This part closes the back of a toy robot's head and carries its battery. Datum: middle of the head's lower edge; y backward, z up.

The opening is 60 wide and 98 high, with the wall ends at y 33. Inside, the walls are at x ±28.4, with windows at y 24.5 to 28.5, z 79.2 to 89.8 for holding the cover. Tie rods pass at x ±25 and leave room up to y 35.5.

The battery holder (52 x 47.5 x 12) is centred at z 61, floor at y 20.7, open to the rear. Cells must come out through the cover, behind a separate door with an M3 screw at z 19.

The board's rear edge is at y 32.8, z 93.4 to 95, and needs holding. Access from behind: switch lever (x 0, z 90, 4 mm travel), infrared parts (x −11, z 90.4; x −18.5, z 88.9), a four-pole plug (x 15.5, z 92). A beeper must be heard.

It's opened rarely, to reach the board. Quantity: 5,000 a year.

The tie rods leave 2.5 mm behind the wall ends, so the cover is a flat ABS moulding 2 mm thick, with all its features on the inner face.

It snaps in without screws. On each side a post carries an upright arm, 1.1 mm thick, with a barb that springs into the window. The barb overlaps the wall by 0.5 mm, and the arm is 14.5 mm long from the post to the barb's middle, so it bends only slightly. The two rear tie rods stand 0.5 mm behind the cover and block its way out, so they must be drawn first; pressing the barbs through the windows then frees the cover.

Two ledges carry the battery holder and two latches above reach behind its floor. The mould forms the backs of barbs and latches through openings in the cover, so it needs no slides.

Two pairs of jaws with a tapered entry take the board's edge. The doorway includes a notch, 20.4 mm wide, for a finger under the lowest cell. A 7.6 mm boss holds a heat-set M3 insert, since a screw straight into ABS would wear with each change of cells. Nine slots let the sound out.

The model, in build123d:

```python
"""Rear cover. Snaps into the side walls; carries the battery holder and takes the board's rear edge"""

import math
from build123d import *

DRAFT = 0.5
SLOPE = math.tan(math.radians(DRAFT))
LIP_T = 1.2
HEAD_W = 60
HEAD_H = 98
HEAD_Y = 35
WALL = 2
SIDE_WALL = 2.2  # at the face; it thins toward the back by the draft
INNER_Y = HEAD_Y - WALL
INNER_X = HEAD_W / 2 - SIDE_WALL
MOUTH_X = INNER_X + 2 * INNER_Y * SLOPE
LED_D = 5
CATCH_Y, CATCH_Z, CATCH_WINDOW = 26.5, 84.5, (4, 10.6)
RAIL_PLAY = 0.2
STOP_DZ = 8
COVER_EDGE, COVER_PLAY = 0.8, 0.15
COVER_LIP_H, COVER_LIP_Z = 2, (4, 61)
HOOK_W, HOOK_T, HOOK_BARB, HOOK_POST = 7.6, 1.1, 0.6, (62, 70)  # a hook's arm rises from a post between these heights
LEDGE_X, LEDGE_W, LEDGE_L = 18, 6, 8  # ledges under the battery holder, and latches over it
LATCH_BARB, LATCH_LEAD = 0.8, 2.2
DOOR_W, DOOR_H, DOOR_CORNER, DOOR_PLAY = 46.2, 47.5, 1, 0.2  # it passes between the rear tie rods
NOTCH_W, NOTCH_H, NOTCH_R = 20, 11, 4  # room for a finger under the lowest cell; the door covers it
DOOR_EAR_D, DOOR_EAR_DROP = 8, 42  # the screw lies this far under the door's middle
PAD_D, PAD_T, BOSS_D, BOSS_H, BOSS_FLOOR = 12, 1.5, 7.6, 6.8, 1.3
INSERT_D = 4
JAW_X, JAW_L, JAW_H, JAW_LEAD = 23.5, 4.5, 2.5, (2, 1.3)  # ribs that catch the board's rear edge; their lead-in, long and high
SOUND_Z, SOUND_SLOT, SOUND_PITCH, SOUND_SLOTS = 8, (1.6, 8), 4, 9
BOARD_T = 1.6
BOARD_Z = 95  # solder side; the parts hang below
PITCH = 2.54
SWITCH, SWITCH_LEVER, SWITCH_TRAVEL = (12.7, 8, 6.9), (4, 4, 3), 4
IR_LED_X, IR_EYE_X, BUS_X = -11, -18.5, 15.5
HOLDER_L = 52
HOLDER_H = 12
HOLDER_Z = 61
HOLDER_PLAY = 0.3
HOLDER_Y = INNER_Y - HOLDER_H - HOLDER_PLAY  # its floor; it opens toward the door
SIDES = (-1, 1)
CORNERS = [(side, k) for side in SIDES for k in SIDES]  # right low, right high, left low, left high
SIDE_VIEW = Plane.YZ  # sketch x is y, sketch y is z


def front_view(y):
    """A plane whose sketch reads x and z, and which extrudes toward the face."""
    return Plane.XZ.offset(-y)


def rear_view(y):
    """A plane whose sketch reads -x and z, and which extrudes toward the back."""
    return Plane(origin=(0, y, 0), x_dir=(-1, 0, 0), z_dir=(0, 1, 0))


BOARD_MID, BOARD_GAP = BOARD_Z - BOARD_T / 2, BOARD_T / 2 + RAIL_PLAY  # middle of the board's slot, and half its height
HOOK_X = MOUTH_X - COVER_PLAY  # outer face of a hook's arm
HOOK_CATCH_Y = CATCH_Y + CATCH_WINDOW[0] / 2 - 0.1
HOOK_TIP_Y = CATCH_Y - CATCH_WINDOW[0] / 2 + 0.3
HOOK_TOP = CATCH_Z + HOOK_W / 2
DOOR_SCREW_Z = HOLDER_Z - DOOR_EAR_DROP
DOOR_TOP, DOOR_BOTTOM = HOLDER_Z + DOOR_H / 2, HOLDER_Z - DOOR_H / 2
LATCH_Z, LATCH_Y = DOOR_TOP + DOOR_PLAY, HOLDER_Y - 0.1  # a latch's underside, and its catch


def barb_rooms():
    """The room behind the hooks' arms and under the holder's latches, through which the mould forms them."""
    with BuildPart() as rooms:
        with BuildSketch(front_view(HEAD_Y)):
            with Locations(*[(side * (HOOK_X + (HOOK_BARB - HOOK_T) / 2), HOOK_POST[1]) for side in SIDES]):
                Rectangle(HOOK_T + HOOK_BARB + 0.5, HOOK_TOP + 0.3 - HOOK_POST[1], align=(Align.CENTER, Align.MIN))
        extrude(amount=HEAD_Y - HOOK_CATCH_Y, taper=0.8)
        with BuildSketch(front_view(INNER_Y)):
            with Locations(*[(side * LEDGE_X, LATCH_Z) for side in SIDES]):
                Rectangle(LEDGE_W + 1, 5, align=(Align.CENTER, Align.MAX))
        extrude(amount=INNER_Y - LATCH_Y, taper=DRAFT)
    return rooms.part


def door_outline(grow=0):
    with BuildSketch() as door:
        with Locations((0, HOLDER_Z)):
            RectangleRounded(DOOR_W + 2 * grow, DOOR_H + 2 * grow, DOOR_CORNER + grow)
        with Locations((0, DOOR_BOTTOM)):
            RectangleRounded(NOTCH_W + 2 * grow, 2 * (NOTCH_H + grow), NOTCH_R + grow)
        SlotCenterPoint((0, HOLDER_Z - DOOR_EAR_DROP / 2), (0, DOOR_SCREW_Z), DOOR_EAR_D + 2 * grow)
    return door.sketch


parts_z = BOARD_Z - BOARD_T
rooms, doorway = barb_rooms(), door_outline(DOOR_PLAY)
with BuildPart() as cover:
    with BuildSketch(rear_view(INNER_Y)):
        with Locations((0, HEAD_H / 2)):
            Rectangle(HEAD_W, HEAD_H - 2 * COVER_PLAY)
    extrude(amount=WALL)
    fillet(cover.edges().filter_by(Axis.Z).group_by(Axis.Y)[-1], COVER_EDGE)
    with BuildSketch(front_view(INNER_Y)):  # lips inside the side walls, and pips beside the holder
        with Locations(*[(side * (HOOK_X - LIP_T / 2), sum(COVER_LIP_Z) / 2) for side in SIDES]):
            Rectangle(LIP_T, COVER_LIP_Z[1] - COVER_LIP_Z[0])
        with Locations(*[(side * ((HOLDER_L + LIP_T) / 2 + HOLDER_PLAY), HOLDER_Z + k * STOP_DZ) for side, k in CORNERS]):
            Rectangle(LIP_T, LIP_T)
    extrude(amount=COVER_LIP_H)
    with BuildPart():  # hooks: the barb has a long lead-in, and the arm under it bends 0.6 % to let it go
        with BuildSketch(front_view(INNER_Y)):
            with Locations(*[(side * (HOOK_X - HOOK_T / 2), HOOK_POST[0]) for side in SIDES]):
                Rectangle(HOOK_T + 0.1, HOOK_TOP + 0.1 - HOOK_POST[0], align=(Align.CENTER, Align.MIN))
        extrude(amount=INNER_Y - HOOK_TIP_Y, taper=DRAFT)
        with BuildSketch(Plane.XY.offset(CATCH_Z)):
            Polygon((HOOK_X - HOOK_T / 2, HOOK_CATCH_Y), (HOOK_X - HOOK_T / 2, HOOK_TIP_Y), (HOOK_X - 0.1, HOOK_TIP_Y), (HOOK_X + HOOK_BARB, HOOK_CATCH_Y - 0.5),
                    (HOOK_X + HOOK_BARB, HOOK_CATCH_Y), align=None)
            mirror(about=Plane.YZ)
        extrude(amount=HOOK_W / 2, both=True)
    with BuildPart():  # jaws for the board
        with BuildSketch(front_view(INNER_Y)):
            with Locations(*[(side * JAW_X, BOARD_MID + k * (BOARD_GAP + JAW_H / 2)) for side, k in CORNERS]):
                Rectangle(LIP_T, JAW_H)
        extrude(amount=JAW_L, taper=DRAFT)
        with BuildSketch(SIDE_VIEW):
            tip, (run, rise) = INNER_Y - JAW_L, JAW_LEAD
            Polygon((tip, BOARD_MID - BOARD_GAP - rise), (tip + run, BOARD_MID - BOARD_GAP), (tip + run, BOARD_MID + BOARD_GAP), (tip, BOARD_MID + BOARD_GAP + rise), align=None)
        extrude(amount=HEAD_W / 2, both=True, mode=Mode.SUBTRACT)
    with BuildPart():  # latches that reach over the holder and behind its floor
        with BuildSketch(front_view(INNER_Y)):
            with Locations(*[(side * LEDGE_X, LATCH_Z + LIP_T) for side in SIDES]):
                Rectangle(LEDGE_W, LIP_T + LATCH_BARB, align=(Align.CENTER, Align.MAX))
        extrude(amount=INNER_Y - LATCH_Y + LATCH_LEAD, taper=DRAFT)
        with BuildSketch(SIDE_VIEW):
            Polygon((LATCH_Y - LATCH_LEAD, LATCH_Z - LATCH_BARB), (LATCH_Y - 0.4, LATCH_Z - LATCH_BARB), (LATCH_Y - LATCH_LEAD, LATCH_Z + 0.1), align=None)
        extrude(amount=HEAD_W / 2, both=True, mode=Mode.SUBTRACT)
    add(rooms, mode=Mode.SUBTRACT)
    with BuildSketch(front_view(INNER_Y)):
        with Locations(*[(side * LEDGE_X, DOOR_BOTTOM - DOOR_PLAY) for side in SIDES]):
            Rectangle(LEDGE_W, LIP_T, align=(Align.CENTER, Align.MAX))
    extrude(amount=LEDGE_L, taper=DRAFT)
    for diameter, height in ((PAD_D, PAD_T), (BOSS_D, BOSS_H)):  # seat of the door's ear, and the boss for its insert
        with BuildSketch(front_view(INNER_Y)):
            with Locations((0, DOOR_SCREW_Z)):
                Circle(diameter / 2)
        extrude(amount=height, taper=1)
    with Locations(rear_view(INNER_Y) * Pos(0, DOOR_SCREW_Z)):
        Hole(INSERT_D / 2, BOSS_H - BOSS_FLOOR)
    extrude(front_view(HEAD_Y) * doorway, amount=WALL, mode=Mode.SUBTRACT)
    with BuildSketch(front_view(HEAD_Y)):  # switch, infrared diode and receiver, I2C plug, sound
        with Locations((0, parts_z - SWITCH[2] / 2)):
            RectangleRounded(SWITCH_LEVER[0] + SWITCH_TRAVEL + 2, SWITCH_LEVER[2] + 2, 0.5)
        with Locations((IR_LED_X, parts_z - 3), (IR_EYE_X, parts_z - 4.5)):
            Circle(LED_D / 2)
        with Locations((BUS_X, parts_z - PITCH / 2)):
            RectangleRounded(4 * PITCH + 2, PITCH + 1, 0.5)
        with Locations((0, SOUND_Z)):
            with GridLocations(SOUND_PITCH, 0, SOUND_SLOTS, 1):
                SlotOverall(SOUND_SLOT[1], SOUND_SLOT[0], rotation=90)
    extrude(amount=WALL, mode=Mode.SUBTRACT)

result = cover.part
```
